- Closes a round hand opening in the neck of a robot arm, and lets two motor leads out.
- Neighbour: a machined round seat, Ø70, with a Ø44 opening; four M4 threads on a Ø58 circle at 45° to the arm's length.
- Datum: centre of the opening. The leads, Ø7 and Ø5, come out 6 mm from it, toward the motor.
- A slit rubber grommet grips them; it is made for a Ø28 hole in a 3 mm wall, and its rim is Ø33.
- The largest plug, 23.6 mm across corners, must pass before the grommet goes in.
- No load but the leads' own pull. Coolant mist, IP54; the cover is bedded on its seat with liquid gasket. Quantity: 800 a year.

With nothing to carry, this can be a flat disc, laser-cut from DC01 sheet and painted. The grommet sets the thickness at 3 mm, and the seat sets the diameter at 70.

The 28 mm hole lies 6 mm off centre, in line with the leads. It passes the 23.6 mm plug, and its edge reaches 20 mm from the centre, inside the 22 mm radius of the opening, so the grommet's lip finds room behind the sheet.

Four 4.5 mm holes on the 58 mm circle take M4 screws. The nearest two are 25 mm from the middle of the lead hole, which leaves about 5 mm between their heads and the grommet's rim. No bend, thread or second set-up is needed.

The part in CadQuery (millimetres):

```python
"""Neck cover."""

import cadquery as cq

CLEAR = {3: 3.4, 4: 4.5, 5: 5.5, 6: 6.6, 8: 9, 10: 11, 12: 13.5, 16: 18}  # ISO 273 medium, but for M16, which has 17.5 there
NECK_BUSH_HOLE = 28
NECK_COVER_D = 70
COVER_T = 3
NECK_LEADS = (-6, 0)

result = (
    cq.Workplane("XY")
    .circle(NECK_COVER_D / 2)
    .extrude(COVER_T)
    .cut(
        cq.Workplane("XY")
        .polarArray(58 / 2, 45, 360, 4)
        .circle(CLEAR[4] / 2)
        .extrude(COVER_T)
    )
    .cut(
        cq.Workplane("XY")
        .center(*NECK_LEADS)
        .circle(NECK_BUSH_HOLE / 2)
        .extrude(COVER_T)
    )
)
```
